This part carries the whole quadcopter. Datum: ground z 0, x left, y rearward, origin midway between the rotors; mm.

- Arms turn about vertical axes at (±27, −32.1), underside z 36.2, and (±28.5, 29.8), underside z 14. Their bores are 5.9 at the foot. Above each arm a detent ring slides on two inward keys of its own, 1.5 wide and 4 apart; a cap on a 1.7 screw closes the hinge 16.1 above the underside.
- A landing tilts a front hinge with 0.70 N·m.
- The battery, 34.8 wide at z 44.3, tapers downward by 0.55° a side, to 34.4 at z 24. It slides in from the tail, underside z 20.8, and its latch, 12 wide, hooks into the floor at y 25. It needs 0.15 a side at its nose before its connector meets.
- A warm board, 26 × 38, lies under it at z 16.5, centred at y −19, on screws at (±10, −35) and (±10, −3).
- A deck rests at (±25, −44), z 45.6, and (±21.1, 20.4), z 24.3.
- The top shell is screwed on from below at (±27.2, −60) and (±27.9, 43.1). Its sockets hold the hinge caps with 0.12 of play a side.
- The camera's bracket hangs from screws at (±22.8, −57), z 34.8. A flow camera, 5 across, looks down at (0, 7.5). Two headlamp boards, 14 × 5, stand at (±21.2, −68.2), centred at z 42.8.
- The two rear feet belong to this part.

We need 60,000 a year.

The hinges decide the material. Moulding their posts with the body saves four pins, so the plastic must take the landing: a 5.8 mm post with a 2.1 mm core at its root has 18.8 mm³, and 0.70 N·m gives 37 MPa. PC-ABS yields near 50. The 1.2 mm floor under a front post is weaker: 30 mm of it has 7.2 mm³, and alone would see 97 MPa. So the top shell must hold the post's cap, 16 mm up, with 44 N, and no arm may be loaded while the shell is off. The core also thins the post, which limits sinking. A 0.5 mm fillet eases its root, and two keyways at the top guide the detent ring.

The floor is 1.2 mm thick and starts 12.4 mm above the ground; the hull's sides are 1.3 mm. Ramped rails carry both ends of the battery. Side guides flare at the mouth, give 0.5 mm a side, then close to 0.15 mm at the nose. Fourteen slots under the board let its heat out.

Bosses and ribs draw upward with 0.7° of draft. Post cores and screw wells open downward, so the injection mould needs no slides. The fence behind each front arm is placed for this too: its inner face stands at x 21.9, just outside the hull's inner wall below it, at 21.86. At 21.65 it would overhang that wall by 0.2 mm, an undercut. It is 1.3 mm thick at its foot.

The part in FreeCAD (millimetres):

```python
"""Lower body."""

import math
import FreeCAD as App
import Part
from FreeCAD import Vector

WALL = 1.2  # shells
SIDE_WALL = 1.3  # sides and ribs of the lower body
DRAFT = 0.7  # ribs, bosses and hidden walls
SHELL_DRAFT = 2  # the textured top shell
GLUE = 0.05  # bond line
SHELL_PILOT = 1.35
SHELL_CLEAR = 1.9
SMALL_PILOT = 1.1
SMALL_BOSS = 3.2
LONG_PILOT, SHORT_PILOT = 4.5, 3.5  # depths for the small screws, 5 and 4 long
BELLY = 12.4
FLOOR = BELLY + WALL
WAIST_SEAM = 20.5
SHOULDER_SEAM = 24.1
CHIN = 34.8  # underside of the head
CHIN_TOP = CHIN + WALL
SLOT_TOP = 49.9  # the head's eaves over the front arms
PLAN_Z = 45  # the height at which the plan holds
NOSE_Y, NOSE_R, NOSE_SWEEP = -85.4, 30, 24.7
HEAD_X, HEAD_END = 33.1, -22.6
WAIST_X, WAIST_Y = 22.1, -11.6
TAIL_X, TAIL_Y = 20.85, 42.2
SHOULDER = [(22.2, 15.3, 0), (35, 28.6, 3), (30.4, 46.4, 1.5), (24.4, 46.4, 0), (24.4, 42.9, 0)]
HULL = [(23, -46), (22.95, WAIST_Y), (21.7, 43.05)]  # at the waist seam
HULL_RAKE, HULL_LEAN, HULL_R = 26, 4.5, 3
SIDE_SEAM = [(-8.5, WAIST_SEAM), (-10.8, SLOT_TOP)]  # (y, z) of the upright seam behind the front arms
FENCE_Y, FENCE_TOP = -23.5, 47
CHIN_PLAN = [(29.9, -68.4, 3), (31.3, -56, 0), (31.5, -28.5, 4), (23.1, -14, 0)]
CHIN_RAMP_Y, CHIN_RAMP, CHIN_LIP, CHIN_BIB = -73.5, 42, 38.4, 42.6
FOOT_AT, FOOT_ROOT, FOOT_TIP = (22.9, 37.6), 8.4, 4.4
LAMP_AT = (21.2, 42.8)
LAMP_BACK = -69.4
LAMP_BOARD_Y = LAMP_BACK + 1.2  # the reflector passes the LED as the top shell comes down


class Arm:
    """A left arm: its pivot, underside, open heading and fold."""

    def __init__(self, x, y, z, heading, fold, jog):
        self.x, self.y, self.z = x, y, z
        self.heading, self.fold = heading, fold
        self.jog = jog  # the beam's middle beside the pivot; the rear one's sign is that of the right arm


FRONT = Arm(27, -32.1, 36.2, -26.7, 113.5, 0)
REAR = Arm(28.5, 29.8, 14, 25.5, 117.5, -3.8)
ARM_W = 9.8
ARM_NECK = (3.7, 17, 29)  # the front beam narrows to this half width between two X
POST_D = 5.8
POST_DRAFT = 0.5
POST_FILLET = 0.5
POST_CORE = 2
KEY_W, KEY_ROOT, KEY_PLAY, POST_STEP = 1.5, 1.9, 0.1, 7.8
WASHER = (7, 10, 0.2)  # PTFE, under the knuckle
DETENT_FACE = 8
CAM_T = 1.4
CAM_TOOTH = 0.9
TOOTH_RAMP = 19.5
OVER_CENTRE = 7  # each notch lies so far past its stop: the spring presses the arm against the stop
CAM_SUNK = CAM_TOOTH - OVER_CENTRE / TOOTH_RAMP
CAM_Z = DETENT_FACE + CAM_TOOTH - CAM_SUNK
SPRING_FITTED = 5.7
SPRING_SEAT = CAM_Z + CAM_T + SPRING_FITTED
HINGE_CAP_RIM = 0.6
POST_TOP = SPRING_SEAT + HINGE_CAP_RIM
TILT_Y = -62.5
CHEEK_IN = 12.7
CHEEK_OUT = 18.2
EAR_AT = (22.8, -57)
PACK_W = 34.8
PACK_Z = 20.8
PACK_TOP = 45.3
PACK_WALL = 1
LID_Z = PACK_TOP - PACK_WALL
BAY_X, BAY_SNUG = PACK_W / 2 + 0.3, PACK_W / 2 + 0.15  # the bay closes on the pack's nose before the blades meet
BAY_FLARE, BAY_MOUTH, BAY_TAPER = 37.5, 41.4, (-28, -21)
RAIL_X, RAIL_END, RAIL_GAP, RAIL_RAMP, GUIDE_TOP = 14.6, 32, (-24, 17), 9, 24
LATCH_W = 12
LATCH_TIP = 17
LATCH_CATCH = 25
DECK_Z = PACK_TOP + 0.3
DECK_EAR, DECK_FOOT, DECK_FOOT_Z = (25, -44), (21.1, 20.4), GUIDE_TOP + 0.3
NOSE_SCREW, TAIL_SCREW = (27.2, -60), (27.9, 43.1)
SEAM_RIBS = (-5, 12)  # line the top shell up with the waist
VIDEO_Y = -19
VIDEO_Z = 16.5
VIDEO_SCREWS = [(x, VIDEO_Y + y) for x in (-10, 10) for y in (-16, 16)]
SPREADER_T = 0.3
PAD_GAP = 1.3
FLOW_Y, FLOW_D, FLOW_Z = 7.5, 5, 15.7
LIGHT_BOARD = (14, 5, 0.8)


def tan(degrees):
    return math.tan(math.radians(degrees))


def both(half):
    """The corners of a symmetric outline from those of its +x half."""
    return [*half, *((-p[0], *p[1:]) for p in reversed(half) if p[0])]


def sides(x, y):
    return [(x, y), (-x, y)]


def oblong(x0, x1, y0, y1, r=0):
    return [(x0, y0, r), (x1, y0, r), (x1, y1, r), (x0, y1, r)]


def block(x0, x1, y0, y1, z0, z1):
    return Part.makeBox(x1 - x0, y1 - y0, z1 - z0, Vector(x0, y0, z0))


def polygon(points):
    return Part.Face(Part.makePolygon([*points, points[0]]))


def post(d, z0, z1, draft=DRAFT):
    """A boss or a cored hole, d across at z1 and wider toward its root at z0."""
    height, foot, way = abs(z1 - z0), Vector(0, 0, z0), Vector(0, 0, 1 if z1 > z0 else -1)
    if draft:
        return Part.makeCone(d / 2 + height * tan(draft), d / 2, height, foot, way)
    return Part.makeCylinder(d / 2, height, foot, way)


def drafted(corners, z0, z1, lean, at=None, inset=0):
    """A prism on anticlockwise corners (x, y, radius) that hold at height at. Its walls stand in by inset and lean
    inward by lean degrees as they rise; each is one number, or one for each side."""
    n, at = len(corners), z0 if at is None else at
    lean, inset = (v if isinstance(v, (list, tuple)) else [v] * n for v in (lean, inset))
    spots = [Vector(c[0], c[1], 0) for c in corners]
    ways = [(spots[(i + 1) % n] - spots[i]).normalize() for i in range(n)]
    inward = [Vector(-w.y, w.x, 0) for w in ways]
    shifts = [[inset[i] + (z - at) * tan(lean[i]) for i in range(n)] for z in (z0, z1)]
    rings = ([], [])
    for i in range(n):
        a, b = ways[i - 1], ways[i]
        turn = math.atan2(a.cross(b).z, a.dot(b))
        given, hand = corners[i][2] if len(corners[i]) > 2 else 0, math.copysign(1, turn)
        radii = [given - hand * (s[i] + s[i - 1]) / 2 for s in shifts]
        radii = radii if given and min(radii) > 0.15 else (0, 0)
        for ring, s, z, r in zip(rings, shifts, (z0, z1), radii):
            p = spots[i] + Vector(0, 0, z) + inward[i - 1] * s[i - 1] + a * ((s[i] - s[i - 1] * math.cos(turn)) / a.dot(inward[i]))
            start, end = p - a * (r * abs(math.tan(turn / 2))), p + b * (r * abs(math.tan(turn / 2)))
            centre = start + inward[i - 1] * (hand * r)
            arc = Part.Arc(start, centre + (p - centre).normalize() * r, end).toShape() if r else None
            ring.append((start, end, arc, centre, turn))
    faces = []
    for ring in rings:
        edges = []
        for i, corner in enumerate(ring):
            if corner[2] is not None:
                edges.append(corner[2])
            edges.append(Part.LineSegment(corner[1], ring[(i + 1) % n][0]).toShape())
        faces.append(Part.Face(Part.Wire(edges)))
    for i, (low, high) in enumerate(zip(*rings)):
        faces.append(polygon([low[1], rings[0][(i + 1) % n][0], rings[1][(i + 1) % n][0], high[1]]))
        if low[2] is None:
            continue
        if math.hypot(low[3].x - high[3].x, low[3].y - high[3].y) < 1e-7:
            side = Part.LineSegment(low[0], high[0]).toShape()
            faces.append(side.revolve(low[3], Vector(0, 0, math.copysign(1, low[4])), abs(math.degrees(low[4]))))
        else:
            faces.append(Part.makeRuledSurface(low[2], high[2]))
    return Part.Solid(Part.Shell(faces))


def rib(x0, x1, y0, y1, z0, z1):
    """A drafted rib that has these sizes at its tip z1 and its root at z0."""
    return drafted(oblong(x0, x1, y0, y1), min(z0, z1), max(z0, z1), DRAFT if z1 > z0 else -DRAFT, at=z1)


def across(points, x0, x1):
    """A side profile (y, z) drawn out from x0 to x1."""
    return polygon([Vector(x0, y, z) for y, z in points]).extrude(Vector(x1 - x0, 0, 0))


def slot(length, width, z0, z1):
    """A round-ended slot along X, centred on the Z axis."""
    s, r = (length - width) / 2, width / 2
    outline = Part.Wire([
        Part.LineSegment(Vector(-s, -r, z0), Vector(s, -r, z0)).toShape(),
        Part.Arc(Vector(s, -r, z0), Vector(s + r, 0, z0), Vector(s, r, z0)).toShape(),
        Part.LineSegment(Vector(s, r, z0), Vector(-s, r, z0)).toShape(),
        Part.Arc(Vector(-s, r, z0), Vector(-s - r, 0, z0), Vector(-s, -r, z0)).toShape(),
    ])
    return Part.Face(outline).extrude(Vector(0, 0, z1 - z0))


def pair(shape):
    return [shape, Part.Compound([shape]).mirror(Vector(0, 0, 0), Vector(1, 0, 0))]


def copies(shape, places):
    return [shape.translated(Vector(x, y, 0)) for x, y in places]


def placed(shape, placement):
    return shape.transformed(placement.toMatrix())


def pivot(arm, folded=False):
    """The frame of a left arm."""
    angle = arm.heading + folded * arm.fold * (1 if arm is FRONT else -1)
    return App.Placement(Vector(arm.x, arm.y, arm.z), App.Rotation(Vector(0, 0, 1), angle))


def nose_y(x):
    return NOSE_Y + x * tan(NOSE_SWEEP)


SKIRT = 12  # the shell's drafted outside is drawn down to here and trimmed at the seams


def body_plan(wall=0, nose=0):
    """The drafted walls of nose, head and waist; with a wall, the room inside them, open at the tail."""
    corners = both([(0, NOSE_Y, NOSE_R), (HEAD_X, nose_y(HEAD_X), 5), (HEAD_X, HEAD_END, 2), (WAIST_X, WAIST_Y, 1), (TAIL_X, TAIL_Y, 0)])
    inset = [nose, wall, wall, wall, -4 * wall, wall, wall, wall, nose]
    return drafted(corners, SKIRT - wall, 62, SHELL_DRAFT, at=PLAN_Z, inset=inset)


def hull(top, wall=0):
    """The tray under the waist with its raked front, carried up to top; with a wall, its room, open at the tail."""
    inset = [wall, wall, -4 * wall, wall, wall, wall / math.cos(math.radians(HULL_RAKE))]
    corners = both([(*HULL[0], HULL_R + wall / 2), *HULL[1:]])
    low = drafted(corners, FLOOR if wall else BELLY, WAIST_SEAM, [-HULL_LEAN, -HULL_LEAN, -DRAFT, -HULL_LEAN, -HULL_LEAN, -HULL_RAKE], at=WAIST_SEAM, inset=inset)
    high = drafted(corners, WAIST_SEAM, top, [-DRAFT] * 5 + [-HULL_RAKE], inset=inset)
    return low.fuse(high.cut(block(-40, 40, -90, -50, CHIN_TOP + 0.5, 70))).removeSplitter()


def chin(top, wall=0):
    """The tray under the head, with a ramp up to the nose's lip."""
    corners = both([(0, NOSE_Y + 3.3, NOSE_R - 3), *CHIN_PLAN])
    y = CHIN_RAMP_Y + wall / math.cos(math.radians(CHIN_RAMP))
    ramp = across([(y + 2 * tan(CHIN_RAMP), CHIN - 2), (y - 20 * tan(CHIN_RAMP), CHIN + 20), (-100, CHIN - 2)], -40, 40)
    return drafted(corners, CHIN_TOP if wall else CHIN, top, -DRAFT, at=CHIN, inset=wall).cut(ramp)


def hips(top, wall=0):
    """The lower halves of both rear hinge housings."""
    corners = both([(SHOULDER[0][0], 14.5, 0), *SHOULDER])
    return drafted(corners, FLOOR if wall else BELLY, top, -DRAFT, at=SHOULDER_SEAM, inset=wall)


def foot():
    r, tip, root = 1.4, FOOT_TIP / 2, FOOT_ROOT / 2
    flare = math.atan2(root - tip, BELLY)
    t = r * math.tan(math.pi / 4 - flare / 2)  # from the sharp corner to the ends of its rounding
    corner, centre = Vector(tip, 0, 0), Vector(tip - t, 0, r)
    start, end = Vector(tip - t, 0, 0), corner + Vector(math.sin(flare), 0, math.cos(flare)) * t
    middle = centre + (corner - centre).normalize() * r
    sharp = Part.makePolygon([end, Vector(root, 0, BELLY), Vector(0, 0, BELLY), Vector(0, 0, 0), start])
    profile = Part.Face(Part.Wire([Part.Arc(start, middle, end).toShape(), *sharp.Edges]))
    return profile.revolve(Vector(0, 0, 0), Vector(0, 0, 1), 360)


def lower_skin(top):
    return hull(top).fuse([chin(top), hips(top), *copies(foot(), sides(*FOOT_AT))]).removeSplitter()


def post_d(z):
    return POST_D - 2 * z * tan(POST_DRAFT)


def hinge_post():
    """The post that an arm turns on, from the arm's underside; two keyways hold the detent cam."""
    bed = -WASHER[2]
    part = post(post_d(POST_TOP), bed, POST_TOP, POST_DRAFT).fuse(post(WASHER[0] + 1, bed - 0.5, bed, 0))
    circles = [e for e in part.Edges if isinstance(e.Curve, Part.Circle) and abs(e.CenterOfMass.z - bed) < 0.01]
    part = part.makeFillet(POST_FILLET, [min(circles, key=lambda e: e.Curve.Radius)])
    part = part.makeChamfer(0.3, [e for e in part.Edges if e.CenterOfMass.z > POST_TOP - 0.01])
    part = part.rotated(Vector(0, 0, 0), Vector(0, 0, 1), 90)  # a keyway takes the seam of the round faces
    half = (KEY_W + KEY_PLAY) / 2
    cuts = [drafted(oblong(-half, half, *sorted((y * KEY_ROOT, y * 4))), POST_STEP, POST_TOP + 1, -POST_DRAFT) for y in (-1, 1)]
    return part.cut([*cuts, post(SHELL_PILOT, POST_TOP + 1, POST_TOP - 7.5, 0)])


def lower_recesses():
    """Cores of the posts, screw wells and holes that open downward."""
    core = post(POST_CORE, -3, POST_STEP - 1.3, POST_DRAFT)
    cores = [core.translated(Vector(x, y, arm.z)) for arm in (FRONT, REAR) for x, y in sides(arm.x, arm.y)]
    wells = copies(post(3.5, BELLY - 1, SHOULDER_SEAM - WALL, 0.5), sides(*TAIL_SCREW))
    return cores + wells + copies(post(SMALL_PILOT, CHIN - 1, CHIN + LONG_PILOT, 0), sides(*EAR_AT))


def seam_y(z):
    (y0, z0), (y1, z1) = SIDE_SEAM
    return y0 - 0.1 + (y1 - y0) * (z - z0) / (z1 - z0)


def above_rim():
    """What lies over the lower body's rim: chin lip, wings, waist seam, hinge housings."""
    rim = across([(-110, CHIN_LIP), (-44.1, CHIN_LIP), (-44, CHIN_TOP), (seam_y(CHIN_TOP), CHIN_TOP), (seam_y(WAIST_SEAM), WAIST_SEAM),
                  (14.5, WAIST_SEAM), (14.6, SHOULDER_SEAM), (70, SHOULDER_SEAM), (70, 70), (-110, 70)], -60, 60)
    return rim.cut(drafted(oblong(-9.5, 9.5, -120, -70), CHIN_LIP - 1, CHIN_BIB, [0, 45, 3, 45], at=CHIN_BIB))  # the bib between the lamps


def arm_slots():
    """The rear arms swing in these; the far edge stops the open arm."""
    stop = [pivot(REAR).multVec(Vector(x, ARM_W / 2 - REAR.jog + 0.03, 0)) for x in (40, 3)]
    return pair(drafted([(24.9, 12), (65, 12), *((p.x, p.y) for p in stop), (24.9, 36)], FLOOR, 30, -DRAFT, at=REAR.z))


def seam_rib(y):
    """Stands inside the top shell's rim, with a lead-in."""
    blank = rib(BAY_X + 0.5, WAIST_X, y - WALL / 2, y + WALL / 2, FLOOR - 0.2, GUIDE_TOP).common(body_plan(WALL + 0.08))
    lead_in = App.Placement(Vector(WAIST_X - 2.2, y, GUIDE_TOP), App.Rotation(Vector(0, 1, 0), 50))
    return blank.cut(placed(block(-2, 6, -1, 1, 0, 4), lead_in))


body = lower_skin(FENCE_TOP)
body = body.cut([hull(50, SIDE_WALL), chin(50, WALL), hips(50, WALL)]).removeSplitter()
body = body.cut(above_rim()).removeSplitter()
fence = across([(FENCE_Y, CHIN_TOP - 1), (seam_y(CHIN_TOP - 1), CHIN_TOP - 1), (seam_y(FENCE_TOP), FENCE_TOP), (FENCE_Y + 1, FENCE_TOP)], 0, 40)
fence = fence.common(drafted(oblong(21.9, 23.2, -40, 0), CHIN_TOP - 1, FENCE_TOP, 0.55, at=CHIN_TOP))  # clear of the hull's room, which draws upward
body = body.fuse(pair(fence)).removeSplitter()
stop = drafted(oblong(12.5, 15.5, ARM_NECK[0] + 0.03, 5.2), -0.5, 2.5, DRAFT, at=0)
body = body.fuse(pair(placed(stop, pivot(FRONT, True)))).removeSplitter()  # stops the folded front arm
stop = drafted(oblong(4.2, 7.3, -11, -ARM_W / 2 - 0.03), -0.5, 3, DRAFT, at=0)
body = body.fuse(pair(placed(stop, pivot(FRONT)))).removeSplitter()  # stops the open one
body = body.cut(arm_slots()).removeSplitter()
body = body.fuse(pair(rib(23.5, 24.83, 18.2, 23, FLOOR - 0.2, SHOULDER_SEAM))).removeSplitter()

# Hinge posts, the rear ones on pads
body = body.fuse(pair(placed(post(WASHER[1], -0.6, -WASHER[2], 0), pivot(REAR)))).removeSplitter()
hinge = hinge_post()
for arm in (FRONT, REAR):
    body = body.fuse(pair(placed(hinge, pivot(arm)))).removeSplitter()
body = body.cut(copies(post(FOOT_TIP - 1.9, FLOOR + 0.3, 2.5, 8), sides(*FOOT_AT)))

# Battery rails under both ends of the pack, each with a ramp, and side guides that flare at the mouth and close on the pack's nose
rail = rib(RAIL_X - SIDE_WALL / 2, RAIL_X + SIDE_WALL / 2, -30, BAY_MOUTH + 1, FLOOR - 0.2, PACK_Z)
for start, end in ((RAIL_END, 50), RAIL_GAP):
    rail = rail.cut(across([(start, PACK_Z), (start + RAIL_RAMP, FLOOR), (end - 0.1, FLOOR), (end, PACK_Z)], 0, 20))
body = body.fuse(pair(rail)).removeSplitter()
snug = BAY_SNUG - (LID_Z - GUIDE_TOP) * tan(0.55)
for face in ([(snug, -35), (snug, BAY_TAPER[0]), (BAY_X, BAY_TAPER[1])], *([(BAY_X, y - 1.5), (BAY_X, y + 1.5)] for y in SEAM_RIBS),
             [(BAY_X, 24), (BAY_X, BAY_FLARE), (BAY_X + 2.4, BAY_MOUTH + 1)]):
    guide = drafted([*((x + SIDE_WALL, y) for x, y in face), *face[::-1]], FLOOR - 0.2, GUIDE_TOP, DRAFT, at=GUIDE_TOP)
    body = body.fuse(pair(guide)).removeSplitter()
for y in SEAM_RIBS:
    body = body.fuse(pair(seam_rib(y))).removeSplitter()

# The corners behind the rear arms take the top shell's screws
x, y = TAIL_SCREW
corner = rib(x - 3, x + 4, y - 3, y + 3, FLOOR - 0.2, SHOULDER_SEAM).common(hips(SHOULDER_SEAM, WALL / 2)).cut(arm_slots()[0])
body = body.fuse(pair(corner)).removeSplitter()

# Holders of the headlamp boards: a ledge and a back
back, ledge = LAMP_BOARD_Y + LIGHT_BOARD[2] + GLUE, LAMP_AT[1] - LIGHT_BOARD[1] / 2
for y, top in ((LAMP_BOARD_Y, ledge), (back, ledge + LIGHT_BOARD[1] - 0.5)):
    body = body.fuse(pair(rib(LAMP_AT[0] - 3, LAMP_AT[0] + 3, y, back + WALL, CHIN_TOP - 0.2, top))).removeSplitter()

# Bosses of deck, camera bracket and video board
for places, root, top, pilot in ((sides(*DECK_EAR), CHIN_TOP, DECK_Z, LONG_PILOT), (sides(*DECK_FOOT), FLOOR, DECK_FOOT_Z, LONG_PILOT),
                                 (VIDEO_SCREWS, FLOOR, VIDEO_Z, SHORT_PILOT)):
    body = body.fuse(copies(post(SMALL_BOSS, root - 0.2, top), places)).removeSplitter()
    body = body.cut(copies(post(SMALL_PILOT, top + 1, top - pilot, 0), places))
collar = post(4.8, FLOOR - 0.2, VIDEO_Z - PAD_GAP - SPREADER_T).cut(post(2, 0, 30, 0))
body = body.fuse(copies(collar, VIDEO_SCREWS)).removeSplitter()
body = body.fuse(copies(post(SMALL_BOSS, CHIN_TOP - 0.2, CHIN + LONG_PILOT + 1), sides(*EAR_AT))).removeSplitter()
body = body.fuse(copies(post(FLOW_D + 2.3, FLOOR - 0.2, FLOW_Z), [(0, FLOW_Y)])).removeSplitter()
body = body.cut(copies(post(FLOW_D + 2 * GLUE, FLOW_Z + 1, BELLY - 1, 0), [(0, FLOW_Y)]))
body = body.cut(lower_recesses())

# Cooling slots, latch window, wire ways and screw holes
z0, z1 = BELLY - 1, BELLY + WALL + 0.2
cuts = copies(slot(9.5, 1.6, z0, z1), [(x, VIDEO_Y + 3.4 * i) for x in (-6, 6) for i in range(-3, 4)])
cuts.append(drafted(oblong(-(LATCH_W + 3) / 2, (LATCH_W + 3) / 2, LATCH_TIP - 1.5, LATCH_CATCH + 0.15, 1), z0, z1, 0))
z0, z1 = CHIN - 0.5, CHIN + WALL + 0.5
wire_way = slot(7.4, 3.2, z0, z1).rotated(Vector(0, 0, 0), Vector(0, 0, 1), 90)  # passes a four-pole plug
cuts += copies(wire_way, sides((CHEEK_IN + CHEEK_OUT) / 2, TILT_Y + 3.5))
cuts += copies(post(SHELL_CLEAR, z0, z1, 0), sides(*NOSE_SCREW))
cuts += copies(post(SHELL_CLEAR, BELLY, SHOULDER_SEAM, 0), sides(*TAIL_SCREW))
body = body.cut(cuts)

result = body.removeSplitter()
Part.show(result)
```
